A hand valve on a vacuum pump weakens the vacuum by letting air from inside the case into the line. This is its housing. Depths are measured behind the control panel's outer face.

- **Panel:** 3.3 mm thick, hole 16.4. An M16 x 1 nut, 4 mm thick, clamps from the front.
- **Needle:** enters from the front on an M10 x 1 thread and opens 4 mm in four turns. Its cone shuts on the edge of a 3 mm hole at depth 32. It carries an O-ring, 5.5 x 1.5, in a groove of 5.5 mm diameter, at 25.5 when shut.
- **Stop:** an M4 x 8 screw from the side at depth 16, its tip 2.5 mm from the axis, limits the opening.
- **Vacuum line:** a tee with a G1/8 female thread 9 mm deep, its face at 35.

Fully open, the valve should admit the pump's whole 38 L/min. The vacuum reaches 0.93 bar. Build rate: 1,500 a year.

The cone seals only if seat, bore and thread share one axis. I turn the body from free-cutting brass, and cut all three in one chucking.

A 21 mm barrel clamps behind the panel by its shoulder, with a 16 mm neck through the hole. The lower end is a G1/8 spigot, 8 mm long.

The O-ring needs an 8 mm bore: 1.5 mm of cord in a 1.25 mm gap is squeezed 17%. On its way in it passes the M10 thread and the stop screw's hole, whose edges would cut it. There the bore is 9 mm and the ring only 8.5. A lead-in of 18° then closes it to size at depth 20, below the stop.

Air enters through a 3 mm side hole at depth 30, between ring and seat. At 38 L/min it moves at 0.000633 m³/s / 7.07 mm² = 90 m/s, so the hole can pass all of it.

The barrel's wall gives the stop screw 6 mm of thread.

The model, in build123d:

```python
"""Regulator body."""

from build123d import *

WALL = 3
FILM = 0.3
BEHIND = -WALL - FILM
G18 = 9.73
REG_D, REG_NECK, REG_TOP, REG_SEAT, REG_END, REG_SPIGOT = 21, 16, 5, -32, -35, 8
REG_THREAD = 10
REG_TAPPED = 16
REG_BORE = 8
ORIFICE = 3
REG_STOP_D = 4
REG_STOP_Z = -16
REG_BLEED_Z = -30
REG_LEAD_IN = [(REG_THREAD - 1, -18.5), (REG_BORE, -20)]  # 18 degrees, ISO 3601-2; the O-ring passes the stop screw's hole unsqueezed
REG_BODY = [(G18 - 1.2, REG_END - REG_SPIGOT), (G18, REG_END - REG_SPIGOT + 0.6), (G18, REG_END), (REG_D, REG_END), (REG_D, BEHIND),
            (REG_NECK, BEHIND), (REG_NECK, REG_TOP - 0.6), (REG_NECK - 1.2, REG_TOP)]
REG_RELIEFS = [(8.4, REG_END - 2, REG_END)]
ALONG_X = Plane.YZ.location


def cut(shape):
    add(shape, mode=Mode.SUBTRACT)


def outline(points):
    """A polygon; a third number rounds that corner."""
    turn = 1 if sum(a[0] * b[1] - a[1] * b[0] for a, b in zip(points, [*points[1:], points[0]])) > 0 else -1
    with BuildSketch() as sketch:
        Polygon(*[p[:2] for p in points[::turn]], align=None)
        for x, y, r in (p for p in points if len(p) == 3):
            fillet(sketch.vertices().sort_by_distance((x, y, 0))[0], r)
    return sketch.face()


def turned(points):
    """A closed outline of (diameter, z), revolved about z."""
    with BuildPart() as p:
        with BuildSketch(Plane.XZ):
            add(outline([(d / 2, *rest) for d, *rest in points]))
        revolve(axis=Axis.Z)
    return p.part


def spindle(points, bore=0, grooves=()):
    with BuildPart() as p:
        add(turned([(bore, points[0][1]), *points, (bore, points[-1][1])]))
        for d, z0, z1 in grooves:
            cut(rod(4 * d, z0, z1, bore=d))
    return p.part


def rod(d, z0, z1, end=None, bore=0):
    return turned([(bore, z0), (d, z0), (end or d, z1), (bore, z1)])


with BuildPart() as p:
    add(spindle(REG_BODY, bore=ORIFICE, grooves=REG_RELIEFS))
    cut(spindle([(REG_THREAD - 1, REG_TOP), *REG_LEAD_IN, (REG_BORE, REG_SEAT)]))
    cut(rod(REG_THREAD, REG_TOP - REG_TAPPED, REG_TOP))
    cut([Pos(0, 0, z) * ALONG_X * rod(d, 0, REG_D) for d, z in ((REG_STOP_D, REG_STOP_Z), (ORIFICE, REG_BLEED_Z))])  # stop screw, air bleed

result = p.part
```
